A toy car drives on a small turret that swivels under its front half. This part closes the turret from below and keeps the drive axle in place.

Datum: turret axis, z up from the floor, x along the axle.

The housing above is 36 mm in diameter and ends at z 9, level with the 2 mm axle. Its two screw bosses, at y ±10.8, are 4.6 mm across, stand 0.6 mm below that joint and take 2.3 by 8 mm tapping screws. The chassis opening around the turret is 38.4 mm.

Two wheels of 18 mm diameter lie at x 8 to 13 on either side. A gear on the axle has a radius of 5.4 mm, and its hub ends at x 6.1.

The housing carries the car's weight. The cover holds the axle only when the toy is lifted or dropped. Keep dust and fingers away from the gear, and stay at least 1.5 mm off the floor. We need 200,000 yearly.

The gear sets the depth. Its lowest point is at z 3.6, so the cover's inner floor lies at 3.4. With 1.2 mm of thickness the underside is at 2.2, clear of the ground.

The cover is a shallow ABS cup, 36 mm across at the joint, with a 5-degree wall and a rounded lower edge. Two slots, 15 mm long, let the wheels through. At the top of the floor the wheel's chord is 14.1 mm, so little is left open.

Beside each wheel a rib from x 6.2 to 7.85 carries half of a 2.15 mm axle bore; the housing supplies the other half. One of them also keeps the gear's hub in place, with about 0.15 mm of play.

The screw heads sink into 5.2 mm wells and seat at z 7, far from the floor. Above them, 0.6 mm recesses fit over the housing's bosses and line up the two half bores. Everything draws along z, so injection moulding needs no slides.

The model, in CadQuery:

```python
"""Turret cover."""

import math
import cadquery as cq

DRAFT = 1
CLEAR = 2.5
BOSS = 4.6
LOOSE = 2.15
TURRET_D = 36
TURRET_SCREW = 10.8
DRIVE_R = 9
DRIVE_W = 5
DRIVE_X = 8

TURRET_FLOOR = 2.2
TURRET_SEAT = 7

floor_top = TURRET_FLOOR + 1.2
slope = math.tan(math.radians(5))
outer_r = TURRET_D / 2
inner_r = outer_r - 1.3
rib_x = DRIVE_X - 0.975
window_x = DRIVE_X + (DRIVE_W + 0.45) / 2

screws = [(0, -TURRET_SCREW), (0, TURRET_SCREW)]

cover = (
    cq.Workplane("XZ")
    .polyline(
        [
            (0, TURRET_FLOOR),
            (outer_r - (DRIVE_R - TURRET_FLOOR) * slope, TURRET_FLOOR),
            (outer_r, DRIVE_R),
            (inner_r, DRIVE_R),
            (inner_r - (DRIVE_R - floor_top) * slope, floor_top),
            (0, floor_top),
        ]
    )
    .close()
    .revolve(360, (0, 0), (0, 1))
    .faces("<Z")
    .edges()
    .fillet(1)
)

wheel_windows = (
    cq.Workplane("XY", origin=(0, 0, TURRET_FLOOR - 0.1))
    .pushPoints([(-window_x, 0), (window_x, 0)])
    .rect(DRIVE_W + 0.75, 15)
    .extrude(1.4)
    .edges("|Z")
    .fillet(0.5)
)

turret_ribs = (
    cq.Workplane("XY", origin=(0, 0, floor_top))
    .pushPoints([(-rib_x, 0), (rib_x, 0)])
    .rect(1.65, 9)
    .extrude(DRIVE_R - floor_top, taper=0.6)
)

bosses = (
    cq.Workplane("XY", origin=(0, 0, TURRET_FLOOR + 1))
    .pushPoints(screws)
    .circle(7.6 / 2)
    .extrude(DRIVE_R - TURRET_FLOOR - 1, taper=DRAFT)
)

axle = cq.Workplane("YZ", origin=(0, 0, DRIVE_R)).circle(LOOSE / 2).extrude(10, both=True)

head_holes = (
    cq.Workplane("XY", origin=(0, 0, TURRET_FLOOR))
    .pushPoints(screws)
    .circle(5.2 / 2)
    .extrude(TURRET_SEAT - TURRET_FLOOR, taper=DRAFT)
)
screw_holes = cq.Workplane("XY").pushPoints(screws).circle(CLEAR / 2).extrude(10)
boss_seats = (
    cq.Workplane("XY", origin=(0, 0, DRIVE_R - 0.6))
    .pushPoints(screws)
    .circle((BOSS + 0.15) / 2)
    .extrude(1.6)
)

result = (
    cover.cut(wheel_windows)
    .union(turret_ribs)
    .union(bosses)
    .cut(axle)
    .cut(head_holes)
    .cut(screw_holes)
    .cut(boss_seats)
)
```
